The outer part of a prosthetic little finger turns on the finger's middle joint and carries a rubber pad. Measures start at the joint axis, forward to the fingertip.
- It turns through about 101° in a metal fork 11 mm wide inside.
- A bronze bush, 5.03 mm by 10.9 mm, is pressed into it on the axis.
- A coil spring round the bush is 7 mm across and 6.8 mm wide. One leg, 0.6 mm thick and 8 mm long, must push on this part. It starts 3.1 mm to the thumb's side of the middle, 3.1 mm toward the back of the hand and 0.9 mm forward, and leans 17° toward the palm.
- A rod 2.5 mm thick pulls on a 3 x 8 mm pin, 4.7 mm forward and 4.9 mm toward the palm, with up to 170 N. The pin turns in this part.
- The pad has a flat back tilted 20° toward the palm, with a 12 x 4.5 mm pocket, 2.2 mm deep, centred 20.4 mm forward and 4.0 mm palmward.
- 32 N on the pad.
- Overall reach 30 to 35 mm, to suit a small hand.
- 300 a year.

I print it in PA12: the shape is a rounded fingertip outside and a bearing block inside, and 300 a year is too few for a mould with side cores. The two bores are reamed afterwards, because a printed hole is too rough for a press fit or a running pin.

The hub is 9 mm across, which leaves 2 mm round the bush, and 10.7 mm wide, so the bush's ends touch the fork first. A 7.1 mm wide pocket in the hub holds the spring, and a 1.1 mm hole takes its leg. That hole is blind and 5.6 mm deep, so powder cakes in it; it is cleared with a 1 mm drill through the open pocket before the spring goes in.

The rod runs in a 2.9 mm slot between two lugs. The pin bears on 2.55 mm in each, so 170 N gives about 11 MPa. A facet on the palm side clears the fork when the finger curls.

The tip has a fixed 20° bend to match the pad. A raised oval, 11.8 x 4.3 mm and 1 mm high, locates the pad's pocket for bonding.

The part in FreeCAD (millimetres):

```python
"""Short distal link. Middle and last phalanx in one, with a fixed bend between them."""

import math
import FreeCAD as App
import Part
from FreeCAD import Vector

PLAY = 0.05  # of running fits
SEAM_WIDTH, SEAM_DEPTH = 0.5, 0.3
MIDDLE_REST = 8
TIP_BEND = 20
LUG_PIN = 3
ROD_TIP = (6.8, 54)
ROD_EYES = (2.3, 2.8)
MIDDLE_FORK_HALF = 5.5
LUG_HALF, LUG_GAP, LUG_R, HUB_R, HUB_WEB, BUSH_D = 4.2, 1.45, 3.2, 4.5, 4.9, 5
PAD_SEAT, PAD_STEP_R, PAD_POCKET, PAD_POCKET_AT = 0.2, 1.5, (12, 4.5, 2.2), 11  # air pocket
SPRING_WIRE, SPRING_R, SPRING_TURNS, SPRING_PITCH = 0.6, 3.2, 10, 0.61  # 13 N mm with the finger open, 24 N mm and 1220 MPa shut
SPRING_LEGS, SPRING_LEANS = (8, 8), (10.5, 25)  # toward the palm, in the proximal and the distal link
SPRING_ROOM = 3.55
ALONG_X = Vector(1, 0, 0)


def polar(radius, angle):
    """y, z of a point that leans from z toward the palm."""
    return -radius * math.sin(math.radians(angle)), radius * math.cos(math.radians(angle))


def across(face, half):
    """A side view made solid, half to each side of the middle plane."""
    return face.translated(ALONG_X * -half).extrude(ALONG_X * (2 * half))


def belt(*wheels):
    """The face inside a belt that runs anticlockwise round wheels (y, z, radius). Radius 0 is a corner."""
    spans, edges = [], []
    for (u0, v0, r0), (u1, v1, r1) in zip(wheels, wheels[1:] + wheels[:1]):
        spans.append(math.atan2(v1 - v0, u1 - u0) + math.asin((r0 - r1) / math.hypot(u1 - u0, v1 - v0)))

    def rim(wheel, a):
        return Vector(0, wheel[0] + wheel[2] * math.sin(a), wheel[1] - wheel[2] * math.cos(a))

    for k, wheel in enumerate(wheels):
        come, go = spans[k - 1], spans[k]
        if wheel[2]:
            wrap = (go - come) % math.tau
            edges.append(Part.Arc(rim(wheel, come), rim(wheel, come + wrap / 2), rim(wheel, go)).toShape())
        edges.append(Part.LineSegment(rim(wheel, go), rim(wheels[(k + 1) % len(wheels)], go)).toShape())
    return Part.Face(Part.Wire(edges))


def cross_hole(d, y, z):
    """The tool for a hole along x, right through, at y, z."""
    return Part.makeCylinder(d / 2, 60, Vector(-30, y, z), ALONG_X)


def spline(points, start, end):
    """The smooth cubic through points at parameters 0, 1, 2..., with these derivatives at its ends."""
    last = len(points) - 1
    slopes = [start] + [Vector() for _ in range(last - 1)] + [end]
    for _ in range(40):
        for k in range(1, last):
            slopes[k] = ((points[k + 1] - points[k - 1]) * 3 - slopes[k - 1] - slopes[k + 1]) * 0.25
    poles = [points[0], points[0] + start * (1 / 3)]
    for k in range(1, last):
        bend = (points[k + 1] - points[k]) * 6 - slopes[k] * 4 - slopes[k + 1] * 2
        poles.append(points[k] - bend * (1 / 6))
    poles += [points[-1] - end * (1 / 3), points[-1]]
    curve = Part.BSplineCurve()
    curve.buildFromPolesMultsKnots(poles, [4] + [1] * (last - 1) + [4], [float(k) for k in range(last + 1)], False, 3)
    return curve.toShape()


def section(x, y0, y1, z0, z1, n, mid):
    """The outline at height x: y0 to y1 wide at depth mid, z0 to z1 deep. n: 2 an ellipse, 6 nearly square."""
    y, half, edges = (y0 + y1) / 2, (y1 - y0) / 2, []
    turns = [k * math.pi / 400 for k in range(401)]
    rise = [abs(math.sin(t)) ** (2 / n) if 0 < k < 400 else 0 for k, t in enumerate(turns)]
    for high in (z1 - mid, z0 - mid):
        fine = [Vector(y + half * math.copysign(abs(math.cos(t)) ** (2 / n), math.cos(t)), mid + high * r, x) for t, r in zip(turns, rise)]
        run = [0]
        for a, b in zip(fine, fine[1:]):
            run.append(run[-1] + a.distanceToPoint(b))
        points, i = [fine[0]], 0
        for k in range(1, 12):
            s = run[-1] * k / 12
            while run[i + 1] <= s:
                i += 1
            points.append(fine[i] + (fine[i + 1] - fine[i]) * ((s - run[i]) / (run[i + 1] - run[i])))
        points.append(fine[-1])
        way = math.copysign(run[-1] / 12, high)
        edges.append(spline(points, Vector(0, way, 0), Vector(0, -way, 0)))
    return Part.Wire(edges)


def even(rows, count=22):
    """Rows at even steps, on curves that pass through the given ones and never overshoot them."""
    steps = [math.hypot(b[0] - a[0], max(abs(v - u) for u, v in zip(a[1:5], b[1:5]))) for a, b in zip(rows, rows[1:])]
    rates = [[(v - u) / h for u, v in zip(a, b)] for a, b, h in zip(rows, rows[1:], steps)]
    slopes = [rates[0], *([2 * p * q / (p + q) if p * q > 0 else 0 for p, q in zip(a, b)] for a, b in zip(rates, rates[1:])), rates[-1]]
    out = []
    for i in range(count):
        s, k = i * sum(steps) / (count - 1), 0
        while k < len(steps) - 1 and s > steps[k]:
            s, k = s - steps[k], k + 1
        t, h = s / steps[k], steps[k]
        out.append([(1 + 2 * t) * (1 - t) ** 2 * a + t * (1 - t) ** 2 * h * p + t * t * (3 - 2 * t) * b + t * t * (t - 1) * h * q
                    for a, b, p, q in zip(rows[k], rows[k + 1], slopes[k], slopes[k + 1])])
    return out


def body(rows):
    """A smooth solid through rows."""
    return Part.makeLoft([section(*r) for r in even(rows)], True, False, False, 8)


def centre_seam(skin, y, z0, z1):
    """The seam on the middle plane of a skin, on its side toward -y of that y."""
    box = Part.makeBox(SEAM_WIDTH, 15, z1 - z0, Vector(-SEAM_WIDTH / 2, y - 15, z0))
    return box.cut(skin.translated(Vector(0, SEAM_DEPTH, 0)))


def last_phalanx(length):
    return App.Placement(Vector(0, -0.4, length), App.Rotation(ALONG_X, TIP_BEND))


def pad_room():
    """The step in the last phalanx that takes the pad."""
    box = Part.makeBox(20, 12 + PAD_SEAT, 30, Vector(-10, -12, 0))
    return box.makeFillet(PAD_STEP_R, [e for e in box.Edges if e.BoundBox.XLength > 1])


def pad_key():
    """The slot-shaped boss that locates the pad."""
    r = (PAD_POCKET[1] - 0.2) / 2
    half = (PAD_POCKET[0] - PAD_POCKET[1]) / 2
    low, high = PAD_POCKET_AT - half, PAD_POCKET_AT + half
    a, b = Vector(r, PAD_SEAT, low), Vector(r, PAD_SEAT, high)
    c, d = Vector(-r, PAD_SEAT, high), Vector(-r, PAD_SEAT, low)
    wire = Part.Wire([
        Part.LineSegment(a, b).toShape(),
        Part.Arc(b, Vector(0, PAD_SEAT, high + r), c).toShape(),
        Part.LineSegment(c, d).toShape(),
        Part.Arc(d, Vector(0, PAD_SEAT, low - r), a).toShape(),
    ])
    return Part.Face(wire).extrude(Vector(0, -1, 0))


DISTAL_PIN = polar(ROD_TIP[0], ROD_TIP[1] - MIDDLE_REST)
SPRING_WIDE = (SPRING_TURNS + sum(SPRING_LEANS) / 360) * SPRING_PITCH
length = 10

rows = [(4.1, -4.7, 4.7, -4.6, 3.9, 3, -0.4), (7, -5.6, 5.6, -6.3, 4.5, 2.8, -0.5), (0.7 * length + 1.5, -5.6, 5.6, -6.2, 4.6, 2.5, -0.6),
        (length + 1, -5.2, 5.2, -5.2, 4.3, 2.4, -0.9), (length + 8, -5.3, 5.3, -7.5, 1.5, 2.4, -3.3), (length + 15, -5.2, 5.2, -10, -1.3, 2.4, -5.8),
        (length + 18.5, -4.5, 4.5, -10.6, -3, 2.3, -7), (length + 20.6, -3.1, 3.1, -10, -4.6, 2.2, -7.5), (length + 21.7, -0.9, 0.9, -8.4, -6.4, 2, -7.6)]
seat, skin, pocket, eye = last_phalanx(length).toMatrix(), body(rows), SPRING_R + 0.5, ROD_EYES[1] + 0.3

link = skin.cut(centre_seam(skin, -2, 10, length + 1))
facet = belt((-3.6, 4, 0), (-7.4, 13.5, 0), (-12, 13.5, 0), (-12, 4, 0)[:3]) if False else Part.Face(Part.makePolygon(
    [Vector(0, y, z) for y, z in ((-3.6, 4), (-7.4, 13.5), (-12, 13.5), (-12, 4), (-3.6, 4))]))
link = link.cut(across(facet, 8))  # facet that clears the proximal link
link = link.cut(pad_room().transformed(seat))
link = link.fuse(pad_key().transformed(seat))  # locates the pad
link = link.fuse(across(belt((0, 0, HUB_R - 0.9), (0.2, 6.2, 2.4), (*DISTAL_PIN, LUG_R)), LUG_HALF))
link = link.fuse(across(belt((0, 0, HUB_R - 0.2), (-0.2, 6.2, 2.9)), HUB_WEB))
hub_width = 2 * MIDDLE_FORK_HALF - 0.3
link = link.fuse(Part.makeCylinder(HUB_R, hub_width, Vector(-hub_width / 2, 0, 0), ALONG_X))
link = link.cut(across(belt((-10, -5, 0), (0, 0, 0), (*DISTAL_PIN, eye), (-12, DISTAL_PIN[1] + 2, eye)), LUG_GAP))
link = link.cut(across(belt((0, 0, pocket), (-4, -6, pocket), (6, 0, pocket)), SPRING_ROOM))
leg = Part.makeCylinder(SPRING_WIRE / 2 + 0.25, SPRING_LEGS[1] + 0.6, Vector(SPRING_WIDE / 2, SPRING_R - 0.25, 0))
link = link.cut(leg.rotated(Vector(0, 0, 0), ALONG_X, SPRING_LEANS[1] - MIDDLE_REST))  # takes the spring's leg
link = link.cut(cross_hole(BUSH_D, 0, 0))
link = link.cut(cross_hole(LUG_PIN + PLAY, *DISTAL_PIN))

result = link.removeSplitter()
Part.show(result)
```
